A sliding door wraps round the front of the robot, but its rails stand at the sides. This part joins the two, once on each side; we need 4,000 a year.

Datum: robot's centre, x outward, y rearward, z from the carriage's middle.

- Door: M3 threads at x = 112, z = ±30, in bosses ending at y = −238. Round the corner, centred on (130, −170), the door's ribs reach in to a 69.5 mm radius. Nearer the door's middle than x = 98.5 they stand taller, to y = −235.
- Rail carriage: face at x = 183, M3 on a 20 mm square about y = −48.
- Belt clamp: same face, two screws 15 mm apart about y = 2.5.
- Another door's strap and screw heads pass inside, out to x = 187.4, between y = −160 and −80.
- That door passes inside too. Its outside lies at y = −232 and x = 192, with a 62 mm radius about the same corner centre, and ends at y = −171.
- Outside, the cover's wall is at x = 202. Behind y = −150 its stiffening begins at x = 193.5, and at x = 191 behind y = −60.

The drive pulls with 50 N; someone may lean on one side of the door with 50 N. Travel is 295 mm.

The way from door to carriage bends round a corner and threads between the other door's strap and the side cover. A steel strap 2 mm thick and 80 mm high does this. It is laser-cut, rolled round the corner and joggled on the press brake.

Beside the other strap its middle runs at x = 190. That leaves 1.6 mm to the screw heads inside and 2.5 mm to the cover's stiffening. Behind y = −80 it steps in to lie on the carriage and the belt clamp. At the corner its outer radius is 68 mm, 1.5 mm clear of the door's ribs. Inside, the other door passes 4 mm from the strap and 2.3 mm from the heads of its door screws.

A lean of 50 N on the door bends the side most, 85 mm from the door's screws: 4,250 N mm over 80 × 2² / 6 = 53 mm³ is 80 MPa, a third of the steel's yield.

The same lean moves the door's screws inward. Were the strap's end free to turn, lever² summed along the strap to the carriage would be 1.1 million mm³; times 50 N, over 210,000 MPa × 53 mm⁴, that is 5 mm, more than the 2.3 mm to the other door. The door keeps the end from turning freely, but how well is still to be tried: lean on the first robot's door with 50 N while the other door is behind it. If the screw heads touch, smooth polyethylene tape over them keeps them from scratching it.

The door's holes are 6 mm slots, so the door can be centred between its gaps. The strap is symmetrical in height, so it fits either side when turned over.

The part in FreeCAD (millimetres):

```python
"""Upper carrier."""

import FreeCAD as App
import Part
from FreeCAD import Vector
import math

LEFT = Vector(1, 0, 0)
BOTH = (1, -1)
CLEAR = {3: 3.4, 4: 4.5, 5: 5.5, 6: 6.6, 10: 10.5}
HALF_W, HALF_D, CORNER = 205, 245, 75
CORNER_Y = HALF_D - CORNER
WALL = 3
DOOR_BOSS = 4
BAY_X = 162
UPRIGHT_T = 8
FACE_X = BAY_X + UPRIGHT_T
BELT_PITCH = 3
PULLEY_TEETH = 24
PULLEY_R = PULLEY_TEETH * BELT_PITCH / math.tau
CARRIAGE_H = 13
CARRIAGE_SCREWS = 20
CARRIER_X, CARRIER_T, CARRIER_H = FACE_X + CARRIAGE_H, 2, 80
CARRIER_END = 100
DOOR_SCREWS = (224, 60)
GRIP_SCREWS = 15
RUN, RAIL = 14 - PULLEY_R, -48
CARRIER_IN = WALL + DOOR_BOSS + CARRIER_T / 2
CARRIER_PASS = CARRIER_X + 7  # the upper carrier's middle, between the lower carrier's screws and the skin's ribs
CARRIER_PATH = [(CARRIER_END, CARRIER_IN - HALF_D), (HALF_W - CARRIER_IN, CARRIER_IN - HALF_D),
                (HALF_W - CARRIER_IN, -165), (CARRIER_PASS, -153), (CARRIER_PASS, -80), (CARRIER_X + 1, -67), (CARRIER_X + 1, 18)]
CARRIER_RADII = [CORNER - CARRIER_IN - 1, 2, 2, 2, 2]  # inner radii


def corners(width, depth, about=(0, 0)):
    return [(about[0] + i * width / 2, about[1] + k * depth / 2) for i in BOTH for k in BOTH]


def rounded(points, radii):
    """Edges of an open line through points, with its inner corners rounded."""
    edges = []
    start = points[0]
    for before, corner, after, radius in zip(points, points[1:], points[2:], radii):
        a = (corner - before).normalize()
        b = (after - corner).normalize()
        half = a.getAngle(b) / 2
        reach = radius * math.tan(half)
        middle = corner + (b - a).normalize() * (radius / math.cos(half) - radius)
        end = corner + b * reach
        edges.append(Part.LineSegment(start, corner - a * reach).toShape())
        edges.append(Part.Arc(corner - a * reach, middle, end).toShape())
        start = end
    edges.append(Part.LineSegment(start, points[-1]).toShape())
    return edges


def folded(path, t, radii, width):
    """Sheet bent along a path, width wide about its plane."""
    path = [Vector(x, y, -width / 2) for x, y in path]
    sides = [Vector(0, 0, 1).cross(b - a).normalize() for a, b in zip(path, path[1:])]
    mitres = [sides[0]] + [(a + b) * (1 / (1 + a.dot(b))) for a, b in zip(sides, sides[1:])] + [sides[-1]]
    skins = {s: [p + m * (s * t / 2) for p, m in zip(path, mitres)] for s in BOTH}
    bends = {s: [r if s * a.cross(b).z > 0 else r + t for r, a, b in zip(radii, sides, sides[1:])] for s in BOTH}
    outline = rounded(skins[-1], bends[-1])
    outline.append(Part.LineSegment(skins[-1][-1], skins[1][-1]).toShape())
    outline += rounded(skins[1][::-1], bends[1][::-1])
    outline.append(Part.LineSegment(skins[1][0], skins[-1][0]).toShape())
    return Part.Face(Part.Wire(outline)).extrude(Vector(0, 0, width))


def slot(x, y, z, length, width, depth):
    """Slot along x, cut from y towards the front."""
    r = width / 2
    h = length / 2 - r
    a, b = Vector(x - h, y, z - r), Vector(x + h, y, z - r)
    c, d = Vector(x + h, y, z + r), Vector(x - h, y, z + r)
    outline = Part.Wire([
        Part.LineSegment(a, b).toShape(),
        Part.Arc(b, Vector(x + h + r, y, z), c).toShape(),
        Part.LineSegment(c, d).toShape(),
        Part.Arc(d, Vector(x - h - r, y, z), a).toShape(),
    ])
    return Part.Face(outline).extrude(Vector(0, -depth, 0))


def carrier_screws():
    """y and height of the screws into the carriage, and of those into the belt grip."""
    return corners(CARRIAGE_SCREWS, CARRIAGE_SCREWS, (RAIL, 0)), [(RUN + s * GRIP_SCREWS / 2, 0) for s in BOTH]


strap = folded(CARRIER_PATH, CARRIER_T, CARRIER_RADII, CARRIER_H)
holes = [Part.makeCylinder(CLEAR[3] / 2, 5, Vector(CARRIER_X - 1, y, z), LEFT)
         for screws in carrier_screws() for y, z in screws]
slots = [slot(DOOR_SCREWS[0] / 2, -CORNER_Y, s * DOOR_SCREWS[1] / 2, 6, CLEAR[3], CORNER) for s in BOTH]
for tool in holes + slots:
    strap = strap.cut(tool)

result = strap
Part.show(result)
```
